- Holds an infrared lamp in the side of a toy quadcopter and keeps its light from leaking sideways into the glowing plastic around it.
- Datum: the craft's outer face, depths measured inward along the lamp's axis.
- Housing: two shells close round the sleeve, one from below and one from above, on a round seat of 4.3 mm. The lower shell has a wall at 0.1 to 1.0 mm and another at 1.9 to 2.8 mm, both with that seat.
- Lamp: 3 mm round with a domed end, pushed in from behind. Its 3.8 mm rim stops at a depth of 4.8 mm, and its tip is then at 0.6 mm.
- A shrunk tube grips the last 1.6 mm of the outside at the back.
- Knocks on walls must not push it in.
- 800,000 a year.

Everything here is held by squeeze, so the sleeve is soft: black TPE, injection moulded, which also blocks the light. Its outside is 4.4 mm in a 4.3 mm seat, and its bore 2.8 mm on a 3 mm lamp. Neither needs glue or a close tolerance.

Squeeze alone wouldn't stop a knock. A flange, 5.4 mm across and 0.7 thick, drops into the 0.9 mm slot between the two walls and holds the sleeve both ways.

It is 4.8 mm long, from the craft's face to the lamp's rim. The mouth therefore reaches 0.6 mm past the lamp's tip and cuts off the light that leaves the dome sideways. From the start of the dome the bore opens slightly, to 3.1 mm at the mouth.

A flare at the back helps the lamp in. Behind the flange, 3 mm of plain cylinder leave room for the shrunk tube. The mould parts at the flange.

The part in CadQuery (millimetres):

```python
"""Eye sleeve."""

import cadquery as cq

SOFT_PRESS = 0.2  # in or of TPE
EYE_D, EYE_L, EYE_FLANGE_D, EYE_FLANGE_T, EYE_NOSE = 4.4, 4.8, 5.4, 0.7, 1.1
EMITTER_D = 3


def make_eye_sleeve():
    """Shades an infrared lamp to the sides. The mouth is at z = EYE_L, in the craft's outer face."""
    r, bore, flange = EYE_D / 2, (EMITTER_D - SOFT_PRESS) / 2, EYE_L - EYE_NOSE
    return (
        cq.Workplane("XZ")
        .moveTo(bore + 0.2, 0)
        .lineTo(r, 0)
        .lineTo(r, flange - EYE_FLANGE_T)
        .lineTo(EYE_FLANGE_D / 2, flange - EYE_FLANGE_T)
        .lineTo(EYE_FLANGE_D / 2, flange)
        .lineTo(r, flange)
        .lineTo(r, EYE_L - 0.25)
        .tangentArcPoint((r - 0.25, EYE_L), relative=False)
        .lineTo(bore + 0.15, EYE_L)
        .lineTo(bore, 2.8)
        .lineTo(bore, 0.3)
        .close()
        .revolve(360, (0, 0, 0), (0, 1, 0))
    )


result = make_eye_sleeve()
```
